In a prosthetic foot, a steel heel spring is bolted under a steel forefoot spring. Both flex at every step, and bare steel would fret and crack there. Design what goes between them.

- Datum: the front end of the heel spring, which is 44 mm wide.
- The two springs lie flat on each other for 30 mm behind the datum. Behind that the heel spring curves away on an 80 mm radius, and the gap opens and closes.
- Two M6 bolts pass through, 9 mm behind the datum and 26 mm apart.
- The bolts must keep their tension over 3 million steps.
- No more than 0.5 mm may be added to the stack.
- Water gets in through the shoe.
- Yearly need: 400.

Plastic or rubber would separate the springs, but it would creep under the bolts and let them loosen. Phosphor bronze does not creep here, runs against steel without seizing and stands water. It does make wet steel rust faster, though, wherever the springs' paint wears through, and a rust pit can start a crack. So both its faces are coated with silicone grease when it is fitted, and the bolts' threads are kept clean of it. Mineral grease would swell the natural-rubber wedge that sits between the springs further back. The moving gap works the grease out, so at each yearly service its mouth is wiped clean, looked over for rust and greased again; a spring with rust pits is replaced. A foil 0.3 mm thick is enough.

It is as wide as the heel spring, 44 mm, and 36 mm long. That is 6 mm more than the flat contact, because the fretting would come at the mouth of the gap, where the springs close on each other. Two 6.6 mm holes let the bolts through and hold it in place. It stays flat, so it is simply cut from foil and tumbled to take off the burrs.

CAD program (CadQuery, mm):

```python
"""Heel shim. Origin on the forefoot spring's underside, 55 mm behind the datum; x runs forward, z up."""

import cadquery as cq

HEEL_W = 44
HEEL_LAP = 55  # from the origin forward to the heel spring's front end, the datum
SHIM_T, SHIM_L = 0.3, 36  # bronze between the blades, so that no steel frets on steel
HEEL_BOLT_AT, HEEL_BOLT_PITCH = 46, 26
CLEAR = {5: 5.5, 6: 6.6, 8: 9}
HEEL_BOLTS = [(HEEL_BOLT_AT, side * HEEL_BOLT_PITCH / 2) for side in (1, -1)]

result = (
    cq.Workplane("XY")
    .center(HEEL_LAP - SHIM_L / 2, 0)
    .rect(SHIM_L, HEEL_W)
    .extrude(-SHIM_T)
    .copyWorkplane(cq.Workplane("XY"))
    .pushPoints(HEEL_BOLTS)
    .hole(CLEAR[6])
)
```
